At the end of a manipulator's forearm, a vertical 40 mm spindle turns by hand and carries a tool that weighs down with 1 kN and tips with 260 N m. This part joins the forearm, a rectangular tube 76.2 wide, 82.6 high and 3 mm thick that ends 18 mm short of the spindle's axis, to two opposed 32008 bearings (68 mm outside, 19 wide), whose outer cone faces lie 52 above and 33 below the tube's middle. A 48 × 68 × 8 seal closes the bottom, and a cap with three M3 screws on a 75 mm circle the top; a brake's support, 12.7 thick, is welded beneath the tube. Build rate: 120 a year, indoors.

Cone faces at +52 and −33 put the cups' shoulders at +33 and −14, 19 mm further in. Between them the bore narrows to 60 mm, which backs each 68 mm cup. The top ends at +52, level with the cone, so the lock nut stands clear for a spanner. The bottom runs on to −45 for the seal.

An outside diameter of 82.6 mm leaves 7.3 mm round the seats. That is stiff enough for the bearings, and wide enough for M3 threads in the middle of the wall. It is also wider than the forearm, so the tube can be coped round the hub and welded all along the joint. The lower end stands 3.7 mm below the tube, where the brake's support meets it.

I turn it from thick-walled S355 tube. Welding pulls it out of round, so both seats are finish-bored afterwards, to 67.98 mm for a press fit.

CAD program (OpenSCAD, mm):

```openscad
// Wrist hub.

$fn = 96;

INCH = 25.4;
PITCH = 0.5;  // M3, ISO metric coarse
TAP_DRILL = 2.5;
LEAD = 0.5;
SEAT_TIGHT = 0.02;
WRIST_BEARING = [40, 68];  // bore, outside diameter

// Wrist hub
d = 3.25 * INCH;
ends = [-45, 52];
cups = [-14, 33];
screws = 75;

chamfer = 1;
screw = 3;
screw_depth = 7.5;
eps = 0.01;

function seat_d(bearing) = bearing[1] - SEAT_TIGHT;

// The bore between two cups, which leaves each its shoulder.
function waist(bearing) = round(bearing[0] + 0.72 * (bearing[1] - bearing[0]));

module bolt_circle(pcd, count) {
    for (k = [0 : count - 1])
        rotate(360 * k / count)
            translate([pcd / 2, 0, 0])
                children();
}

// A plain hole, down from its mouth at z = 0.
module bore(d, depth) {
    translate([0, 0, -depth])
        cylinder(d = d, h = depth + eps);
}

// A blind hole that ends in the drill's point.
module drilled(d, depth) {
    rotate_extrude()
        polygon([
            [0, -depth - d / 2 / tan(59)],
            [d / 2, -depth],
            [d / 2, eps],
            [0, eps]
        ]);
}

// A blind thread, drilled three pitches deeper.
module tapped(size, depth) {
    drilled(TAP_DRILL, depth + 3 * PITCH);
    bore(size, depth);
}

// The (r, z) section of the turned piece.
module half_section() {
    r = d / 2;
    seat = seat_d(WRIST_BEARING) / 2;
    neck = waist(WRIST_BEARING) / 2;
    z0 = ends[0];
    z1 = ends[1];
    low = cups[0];
    high = cups[1];

    polygon([
        [seat, z0 + LEAD],
        [seat + LEAD, z0],
        [r - chamfer, z0],
        [r, z0 + chamfer],
        [r, z1 - chamfer],
        [r - chamfer, z1],
        [seat + LEAD, z1],
        [seat, z1 - LEAD],
        [seat, high],
        [neck, high],
        [neck, low],
        [seat, low]
    ]);
}

difference() {
    rotate_extrude($fn = 240)
        half_section();

    translate([0, 0, ends[1]])
        bolt_circle(screws, 3)
            tapped(screw, screw_depth);
}
```
